Cross wall of a survey aircraft's pod, 120 a year, between y 335 and 338. x is right, z up from the wing's leading edge.

The pod's inside there is at z +61 and −65 in the middle, +53 and −55 at x ±60, +25.5 and −13 at x ±122. Side ribs begin at ±122, 3 mm thick, with slots 7.2 mm high at z 5.

Tongues enter the wall: tray 16 × 2 at x ±36, z −30; battery floor 16 × 3 at x ±64, z −27.5; keel 3 wide, 16 high at x 2.5, z −47. A servo 30 × 30 mm, top at z 59.5, middle at x −7, stands through it; its M2 lugs are at (12, 51.5), (−26, 51.5), (−7, 25.5).

Parachute lines pull up at x ±40, z 48, with 170 N each. Leads and hoses pass on both sides.

Everything meets this wall at right angles, so a flat plate with slots does the whole job. Laser-cut 3 mm plywood is light, bonds well and needs no tool. Slots are 0.2 mm larger than their tongues, and 7 mm tabs reach out into the side ribs.

The servo drops into a notch 30.6 mm wide, open at the top, with three 2.4 mm holes for its lugs. About 14 mm of wood stays between the notch and the central window.

The parachute lines settle the upper corners. Each passes a 3.5 mm hole with about 7.6 mm of wood above it. Tearing out shears two faces of 7.6 × 3 mm, so 170 N makes 3.7 MPa, which plywood takes. The side windows stop some 9 mm below these holes. They let the leads and hoses through and save weight, and their corners are rounded against cracks.

CAD program (build123d, mm):

```python
"""Front bulkhead, drawn flat: x is right, the sketch's y is the pod's z, and the thickness runs aft from y 338."""

from math import exp, hypot, radians, sqrt, tan
from build123d import *

ROOT_X = 125
ROOT_LE, LE_SWEEP = 445, 30
HINGE_HALF = 5.5  # half the wing's depth along the hinge line
ROOT_CROWN = 82
INCIDENCE, FLAT_FROM = 2, 0.3  # behind 30% of the chord the underside is one plane
POD_SKIN = 0.95
BOND, PASTE = 0.19, 0.2  # glue line under a skin, and how much thicker it is under a summit
NOSE_Y, TAIL_Y, TAIL_ROUND = 565, 5, 36
POD_CROWN = {1: (118, 14), -1: (152, 12)}  # top and belly: amplitude, and slope at the tail
TAIL_HALF, CORNER_HALF, TAIL_SWELL = 25, 9, 33  # half depth of the blunt tail, middle and corners; width of the swell over the motor
ELEVON_CHORD = 55
EDGE_TOP = 2.0
PLY = 3
SERVO_CASE, SERVO_SHIFT = (10, 30, 30), 7  # thin wing servo; its middle lies beside the shaft
SERVO_LUGS = ((-12, -8), (26, -8), (7, -34))
REAR_BULKHEAD_Y = 128
FRONT_BULKHEAD_Y = 335
TRAY_Z = -31
TRAY_THICK = 2
FLOOR_Z = -29
TAB = 16
TRAY_TAB_X = 36
FLOOR_TAB_X = 56
SIDE_TAB = 7
KEEL_X = 1
KEEL_TAB_Z = -47
BRIDLE_EYE = (40, 48)
LATCH_Y = 334
HANDS = (1, -1)  # right, left


def tand(angle):
    return tan(radians(angle))


def rounded(points, radius, grow=0):
    with BuildSketch() as outline:
        Polygon(*points, align=None)
        fillet(outline.vertices(), radius)
        if grow:
            offset(amount=grow)
    return outline.sketch


REFLEX = (HINGE_HALF - EDGE_TOP) / ELEVON_CHORD  # slope of the elevon's top


def tail_y(x):
    return TAIL_Y + hypot(x, TAIL_ROUND) - TAIL_ROUND


def tail_half(x):
    return CORNER_HALF + (TAIL_HALF - CORNER_HALF) * exp(-((x / TAIL_SWELL) ** 2))


def crown(s, chord, amplitude, end, slope):
    """Height of a round-nosed section at the share s of its chord; it ends at that height and slope."""
    return sqrt(s) * (1 - s) * (amplitude * (1 - s) + (slope * chord + end) * s) + end * s


def sole(s, chord):
    """Depth of the wing's underside: a round nose, then a plane."""
    return (HINGE_HALF + (1 - s) * chord * tand(INCIDENCE)) * sqrt(1 - max(1 - s / FLAT_FROM, 0) ** 3)


def pod(x, t, side):
    """A point of the pod's top (side 1) or belly (-1), a dome that blends into the wing's root section; t runs from the nose, 0, to the blunt tail, 1."""
    s, q = t * t, (x / ROOT_X) ** 2
    dome = (1 - q) ** 2 * (1 + 1.5 * q + 1.5 * q * q)
    sweep = ROOT_X * tand(LE_SWEEP) / 2
    nose = ROOT_LE + sweep * (1 - q) + (NOSE_Y - ROOT_LE - sweep) * dome
    chord, root_chord = nose - tail_y(x), ROOT_LE - tail_y(ROOT_X)
    amplitude, slope = POD_CROWN[side]
    root = crown(s, root_chord, ROOT_CROWN, HINGE_HALF, REFLEX) if side > 0 else sole(s, root_chord)
    middle = crown(s, chord, amplitude, TAIL_HALF, tand(slope))
    blunt = (tail_half(x) - HINGE_HALF - (TAIL_HALF - HINGE_HALF) * dome) * s**4
    return Vector(x, nose - s * chord, side * (root + (middle - root) * dome + blunt))


def inside(surface, x, t, side, depth):
    """The point of the section at x that lies depth under the surface."""
    point = surface(x, t, side)
    along = (surface(x, t + 1e-5, side) - point).normalized()
    normal = along.cross(surface(x + 0.01, t, side) - point).normalized() * side
    flat = Vector(0, normal.Y, normal.Z if t else 0)
    return point - flat * (depth / flat.length**2)


def height(surface, x, y, side, depth=0):
    """z of the surface, or of a layer depth under it, over a point of the plan."""
    low, high = 0.0, 1.0
    for _ in range(22):
        t = (low + high) / 2
        low, high = (t, high) if inside(surface, x, t, side, depth).Y > y else (low, t)
    return inside(surface, x, t, side, depth).Z


def spline(points):
    return Edge.make_spline([Vector(p) for p in points], parameters=list(range(len(points))))


POD_INNER = POD_SKIN + BOND


def eased(steps, heights):
    """Points along a skin's inside, with more room for paste under its summit."""
    summit = max(map(abs, heights))
    return [(at, z * (1 - PASTE / summit * (z / summit) ** 12)) for at, z in zip(steps, heights)]


def frame_outline(y, thickness, half):
    """The pod's inside across y as a flat face (x, z), out to x = half."""
    steps = [half * k / 12 for k in range(-12, 13)]
    top, under = (spline(eased(steps, [side * min(abs(height(pod, x, at, side, POD_INNER)) for at in (y, y + thickness)) for x in steps])) for side in HANDS)
    return Face(Wire([top, Edge.make_line(top @ 1, under @ 1), under, Edge.make_line(under @ 0, top @ 0)]))


def top_z(x, y):
    return height(pod, x, y, 1)


POD_HALF = ROOT_X - PLY
SIDE_TABS = {REAR_BULKHEAD_Y: 0.5, FRONT_BULKHEAD_Y: 5}  # height of each bulkhead's tabs in the pod ribs
FIT = 0.2  # play of a tab in its slot
LATCH_TOP = top_z(0, LATCH_Y - 18) - 2.95  # top of the latch servo's case
LATCH_LUGS = [(-y, LATCH_TOP + z) for y, z in SERVO_LUGS]

outline = frame_outline(FRONT_BULKHEAD_Y, PLY, POD_HALF)
with BuildPart() as bulkhead:
    with BuildSketch():
        add(outline)
        with Locations((0, SIDE_TABS[FRONT_BULKHEAD_Y])):
            Rectangle(2 * ROOT_X, SIDE_TAB)
        for hand in HANDS:
            add(rounded([(hand * x, z) for x, z in ((38, -21), (92, -21), (110, -6), (110, 15), (74, 34), (38, 38))], 5), mode=Mode.SUBTRACT)
            add(rounded([(hand * x, z) for x, z in ((12, -56), (36, -53), (58, -46), (58, -38), (12, -38))], 2), mode=Mode.SUBTRACT)
        with Locations((0, -3)):
            RectangleRounded(56, 36, 6, mode=Mode.SUBTRACT)
        with Locations((-SERVO_SHIFT, LATCH_TOP - SERVO_CASE[2] - 0.3)):  # the latch servo stands in this notch
            Rectangle(SERVO_CASE[1] + 0.6, 50, align=(Align.CENTER, Align.MIN), mode=Mode.SUBTRACT)
        with Locations(*[(hand * BRIDLE_EYE[0], BRIDLE_EYE[1]) for hand in HANDS]):
            Circle(1.75, mode=Mode.SUBTRACT)
        with Locations(*LATCH_LUGS):
            Circle(1.2, mode=Mode.SUBTRACT)
        with Locations(*[(hand * TRAY_TAB_X, TRAY_Z + TRAY_THICK / 2) for hand in HANDS]):
            Rectangle(TAB + FIT, TRAY_THICK + FIT, mode=Mode.SUBTRACT)
        with Locations(*[(hand * (FLOOR_TAB_X + TAB / 2), FLOOR_Z + PLY / 2) for hand in HANDS]):
            Rectangle(TAB + FIT, PLY + FIT, mode=Mode.SUBTRACT)
        with Locations((KEEL_X + PLY / 2, KEEL_TAB_Z)):
            Rectangle(PLY + FIT, TAB + FIT, mode=Mode.SUBTRACT)
    extrude(amount=PLY)

result = bulkhead.part
```
